- Pushes a silicon wafer by its edge into a cassette slot, and centres it. One per machine module, 120 a year.
- Wafer: 200 mm across, 0.725 thick, mid-plane 3 mm above this part's underside. It may arrive a little off centre and should end within about 0.1 mm of this part's centre line.
- Neighbouring wafers lie 6.35 mm above and below; this part must stay clear of both in height.
- A light beam crosses 5.1 mm above the underside and must stay clear.
- Support: an arm 30 mm wide, from 3.5 to 41 mm behind the contact point. M2 threads 5 mm deep at 10 mm either side of centre, 7.5 and 35.5 mm behind that point.
- Force: 8 N in use, 24 N at the drive's peak.
- Only plastic may touch a wafer. Clean room, wiped with alcohol.

The wafer meets a concave arc of 100.5 mm radius, 0.5 more than its own. With friction of 0.2, an 11° friction angle, it settles within 0.5 × sin 11° = 0.1 mm of the middle. The part is 82 mm wide, so the arc leans 24° at its tips. That is steeper than the friction angle, and a wafer landing there slides inward.

Natural acetal is the contact material. It is milled dry, with the arc and underside cut in one holding so that the edge stands square to the seat.

At 4 mm thick it stays 1.1 mm below the beam and 3 mm above the next wafer down. A 30 mm tongue covers the arm. Beside it, two grooves in the underside, 5 wide and 2 deep, let the wings give a little.

Four countersinks are opened to 4.8 mm, so the M2 heads lie 0.2 mm below the top and no steel is proud.

The model, in build123d:

```python
"""Pusher. Origin: underside, at the deepest point of the arc."""

from build123d import *

FLAT_SINK_D = 4.4
FLAT_CLEAR = 2.2
NECK_Y = (177.5, 212.5)
HEAD_W = 30
WAFER_D, WAFER_PLAY = 200, 1  # the arc takes the edge of a 200 mm wafer (SEMI M1) and centres it within about 0.1
PUSHER_ARC_R = (WAFER_D + WAFER_PLAY) / 2
PUSHER_W, PUSHER_T, PUSHER_ARC_Y, PUSHER_WING_Y = 82, 4, 136.5, 157.5
TONGUE_W, TONGUE_R = HEAD_W, 5
GROOVE_W, GROOVE_DEPTH = 5, 2
PUSHER_SCREW_X, PUSHER_SCREW_Y = 10, (144, 172)
PUSHER_SCREWS = [(s * PUSHER_SCREW_X, y) for y in PUSHER_SCREW_Y for s in (-1, 1)]
SCREW_SUNK = 0.2  # the heads lie so far under the top face, so that no steel meets a wafer
SUNK_MOUTH_D = FLAT_SINK_D + 2 * SCREW_SUNK
UNDER = (Align.CENTER, Align.CENTER, Align.MAX)
SIDES = (-1, 1)


def patch(u, v, radius=0, mode=Mode.ADD):
    """A rectangle between the limits u and v."""
    with Locations((sum(u) / 2, sum(v) / 2)):
        if radius:
            RectangleRounded(abs(u[1] - u[0]), abs(v[1] - v[0]), radius, mode=mode)
        else:
            Rectangle(abs(u[1] - u[0]), abs(v[1] - v[0]), mode=mode)


def slab(x, y, z, mode=Mode.ADD):
    """A box between the limits x, y and z."""
    with Locations((sum(x) / 2, sum(y) / 2, sum(z) / 2)):
        Box(abs(x[1] - x[0]), abs(y[1] - y[0]), abs(z[1] - z[0]), mode=mode)


def span(width, middle=0):
    return middle - width / 2, middle + width / 2


def bore(d, depth):
    """A flat-bottomed or through hole under each current location."""
    Cylinder(d / 2, depth, align=UNDER, mode=Mode.SUBTRACT)


def countersunk(d, head, depth):
    bore(d, depth)
    Cone(0, head / 2, head / 2, align=UNDER, mode=Mode.SUBTRACT)


wing, tail = PUSHER_WING_Y - PUSHER_ARC_Y, NECK_Y[0] - PUSHER_ARC_Y
with BuildPart() as pusher:
    with BuildSketch() as plan:
        patch(span(PUSHER_W), (-wing, wing))
        patch(span(TONGUE_W), (wing, tail))
        fillet(plan.vertices().group_by(Axis.Y)[1].sort_by(Axis.X)[1:3], TONGUE_R)
        with Locations((0, -PUSHER_ARC_R)):
            Circle(PUSHER_ARC_R, mode=Mode.SUBTRACT)
    extrude(amount=PUSHER_T)
    for s in SIDES:  # the wings give a little at these grooves
        slab((s * TONGUE_W / 2, s * (TONGUE_W / 2 + GROOVE_W)), (-wing, tail), (0, GROOVE_DEPTH), Mode.SUBTRACT)
    with Locations([(x, y - PUSHER_ARC_Y, PUSHER_T) for x, y in PUSHER_SCREWS]):
        countersunk(FLAT_CLEAR, SUNK_MOUTH_D, PUSHER_T)

result = pusher.part
```
